The panel closes the top of a window cleaning robot and carries its handle. 100,000 a year. Origin on the handle's axis, heights from the shell's flat deck, in mm.

- Shell: a locating lip 1.5 high, with ends of radius 46.5 about x = ±76, 82.2 wide at the waist. Screws (2.9) come up at (±60, ±35).
- Handle: foot 65.5 across at height 11; three 2.9 screws from below on radius 26.5, at 0, 120 and 240°. It is pulled with 75 N.
- A fan motor 28 across and its exhaust pass up the middle. A foam ring, radius 30.6 to 34.6, seals from below at height 8.6.
- Infrared window 42 x 21 x 1 with fully round ends, long side across, at x = -73.5.
- Three lenses, 4.8 across and 11 apart, at x = -91.5.
- Button barrel 16 at x = 85; jack barrel 8 at x = 111.
- Lamp board: top at -0.3, 2.2 screws at (-92, ±17.5).
- Visible; splashed with cleaner.

This is a visible cover with many openings, so I mould it in ABS, 2.2 mm thick. Every opening and boss points along the mould's pull, and no slide is needed. The outline follows the shell's lip with 0.3 mm of play, and the sides lean by 6°. The top is crowned to a radius of 1,200 mm, because a flat face 250 mm long would show any warp.

The handle's foot stands on a 2.4 mm seat, sunk inside a collar that hides the joint. The 75 N pull puts 25 N on each handle screw and 19 N on each of the four shell bosses. The seat's underside is flat out to radius 34.75, so the whole foam ring bears on it. A 43 mm throat leaves 7.5 mm round the motor for the exhaust.

The infrared window lies in a recess 1 mm deep, over a smaller opening that leaves a ledge about 5 mm wide for glue. Bosses 6 mm across take the shell's screws, and thinner ones the lamp board's.

The part in CadQuery (millimetres):

```python
"""Top panel. z = 0 lies 64.5 under the shell's deck, from which the brief's heights count."""

import math
import cadquery as cq

DRAFT, PIN_DRAFT = 0.75, 0.55   # bosses; core pins
DECK_Z = 64.5
PANEL_Z, PANEL_CROWN, PANEL_WALL = 77, 1200, 2.2
PANEL_HALF, PANEL_R, PANEL_WAIST, PANEL_DRAFT = 76, 49, 43.6, 6
NECK_R = 33
NECK_Z = 75.5
NECK_SEAT_T = 2.4
BLEND_R, BLEND_Z = 38, 79       # the panel sweeps up round the foot of the handle
WINDOW_X, WINDOW_L, WINDOW_W, WINDOW_T = -73.5, 42, 21, 1
LAMP_X, LAMP_PITCH, LENS_D = -91.5, 11, 5
BUTTON_X = 85
BUTTON_D = 16
JACK_X, JACK_D = 111, 8
PILOT_D = 2.3
CLEAR_D = 3.3
BOSS_D = 6
SMALL_PILOT = 1.75
SMALL_BOSS = 4.6
TOWER_Z = 50
PANEL_SCREWS = [(60, 35), (60, -35), (-60, 35), (-60, -35)]
HANDLE_PCR = 26.5
NECK_ANGLES = (0, 120, 240)
LAMP_BOARD_Z = 63
LAMP_BOARD_T = 1.2
LAMP_SCREWS = [(-92, -17.5), (-92, 17.5)]


def polar(r, angle):
    return r * math.cos(math.radians(angle)), r * math.sin(math.radians(angle))


def crown_z(x):
    return PANEL_Z - PANEL_CROWN + math.sqrt(PANEL_CROWN ** 2 - x ** 2)


def on_panel(x, y=0, above=0):
    """A place on the crowned top panel, square to it."""
    tilt = math.degrees(math.asin(x / PANEL_CROWN))
    return cq.Location((x, y, crown_z(x)), (0, tilt, 0)) * cq.Location((0, 0, above))


def pegs(spots, d, root, tip, taper=DRAFT):
    """Round bosses, or the holes of core pins: d across at the tip, and wider toward the root by the draft."""
    height = abs(tip - root)
    wide = d / 2 + height * math.tan(math.radians(taper))
    r0, r1 = (wide, d / 2) if tip > root else (d / 2, wide)
    cone = cq.Solid.makeCone(r0, r1, height)
    return (
        cq.Workplane("XY", origin=(0, 0, min(root, tip)))
        .pushPoints(spots)
        .eachpoint(lambda loc: cone.moved(loc), True)
    )


def pilots(spots, d, mouth, floor):
    """Cored holes for thread-forming screws: d across halfway down the screw's grip."""
    return pegs(spots, d - 2 * (abs(floor - mouth) - 4) * math.tan(math.radians(PIN_DRAFT)), mouth, floor, PIN_DRAFT)


def bore(spots, d, z0, z1):
    return cq.Workplane("XY", origin=(0, 0, z0)).pushPoints(spots).circle(d / 2).extrude(z1 - z0)


O = [(0, 0)]


def panel_plan(inset, z):
    """The waisted outline of the top panel at the height z: two round ends and two hollow arcs."""
    hollow = (PANEL_HALF ** 2 + PANEL_WAIST ** 2 - PANEL_R ** 2) / (2 * (PANEL_R - PANEL_WAIST))
    dx, y = polar(PANEL_R - inset, 90 + math.degrees(math.asin(PANEL_HALF / (hollow + PANEL_R))))
    x, tip, waist = PANEL_HALF + dx, PANEL_HALF + PANEL_R - inset, PANEL_WAIST - inset
    return (
        cq.Workplane("XY", origin=(0, 0, z))
        .moveTo(x, -y)
        .threePointArc((tip, 0), (x, y))
        .threePointArc((0, waist), (-x, y))
        .threePointArc((-tip, 0), (-x, -y))
        .threePointArc((0, -waist), (x, -y))
        .close()
        .val()
    )


def under_crown(depth):
    """All that lies more than depth under the panel's crowned face."""
    reach = PANEL_HALF + PANEL_R + 5
    return (
        cq.Workplane("XZ")
        .moveTo(-reach, crown_z(reach) - depth)
        .threePointArc((0, crown_z(0) - depth), (reach, crown_z(reach) - depth))
        .lineTo(reach, TOWER_Z)
        .lineTo(-reach, TOWER_Z)
        .close()
        .extrude(PANEL_R + 5, both=True)
    )


def panel_body(depth, foot=DECK_Z):
    slope = math.tan(math.radians(PANEL_DRAFT))
    top = PANEL_Z + 1
    plans = [panel_plan(depth + (z - DECK_Z) * slope, z) for z in (foot, top)]
    return cq.Workplane(obj=cq.Solid.makeLoft(plans, True)).intersect(under_crown(depth))


LAMPS = [(LAMP_X, k * LAMP_PITCH) for k in (-1, 0, 1)]
NECK_SCREWS = [polar(HANDLE_PCR, a) for a in NECK_ANGLES]
THROAT_D = 43       # the fan motor and the exhaust air pass here


def make_top_panel():
    panel = (
        panel_body(0)
        .edges()
        .filter(lambda e: e.BoundingBox().zmin > DECK_Z + 2)
        .fillet(0.8)
        .cut(panel_body(PANEL_WALL, DECK_Z - 1))
    )

    # blend round the handle, and its flat seat
    bend = (NECK_R + 1.6, PANEL_Z + 0.1)
    section = (
        cq.Sketch()
        .polygon([
            (NECK_R, NECK_Z), (BLEND_R, NECK_Z), (BLEND_R, PANEL_Z - 0.9), bend,
            (NECK_R + 0.8, BLEND_Z), (NECK_R, BLEND_Z), (NECK_R, NECK_Z),
        ])
        .vertices(cq.selectors.NearestToPointSelector((bend[0], bend[1], 0)))
        .fillet(2.5)
    )
    blend = cq.Workplane("XZ").placeSketch(section).revolve(360, (0, 0, 0), (0, 1, 0))
    panel = (
        panel.union(blend)
        .union(pegs(O, 2 * NECK_R + 3.5, PANEL_Z - 1.5, NECK_Z - NECK_SEAT_T, taper=20))
        .cut(pegs(O, 2 * NECK_R + 0.1, BLEND_Z + 1, NECK_Z, taper=1))
        .cut(bore(O, THROAT_D, DECK_Z, PANEL_Z))
        .cut(bore(NECK_SCREWS, CLEAR_D, DECK_Z, PANEL_Z))
    )

    # recess of the infrared window, and the opening under it
    outline = (
        cq.Workplane(cq.Plane(on_panel(WINDOW_X, above=-WINDOW_T)))
        .slot2D(WINDOW_L + 0.5, WINDOW_W + 0.5, 90)
        .val()
    )
    recess = cq.Solid.extrudeLinear(outline, [], cq.Vector(0, 0, WINDOW_T + 1))
    opening = (
        cq.Workplane("XY", origin=(WINDOW_X, 0, DECK_Z))
        .slot2D(WINDOW_L - 10, WINDOW_W - 10, 90)
        .extrude(PANEL_Z - DECK_Z)
    )
    panel = panel.cut(cq.Workplane(obj=recess)).cut(opening)

    # lamps, each in a small countersink; button; jack
    panel = (
        panel.cut(bore(LAMPS, LENS_D, DECK_Z, PANEL_Z))
        .cut(pegs(LAMPS, LENS_D, crown_z(LAMP_X) + 0.6, crown_z(LAMP_X) - 0.7, taper=45))
        .cut(bore([(BUTTON_X, 0)], BUTTON_D + 0.4, DECK_Z, PANEL_Z))
        .cut(bore([(JACK_X, 0)], JACK_D + 0.4, DECK_Z, PANEL_Z))
    )

    # bosses for the shell and the lamp board
    for spots, boss, pilot, foot in (
        (PANEL_SCREWS, BOSS_D, PILOT_D, DECK_Z),
        (LAMP_SCREWS, SMALL_BOSS, SMALL_PILOT, LAMP_BOARD_Z + LAMP_BOARD_T),
    ):
        top = crown_z(spots[0][0])
        panel = panel.union(pegs(spots, boss, top - 1, foot)).cut(pilots(spots, pilot, foot, top - 1.8))
    return panel


result = make_top_panel()
```
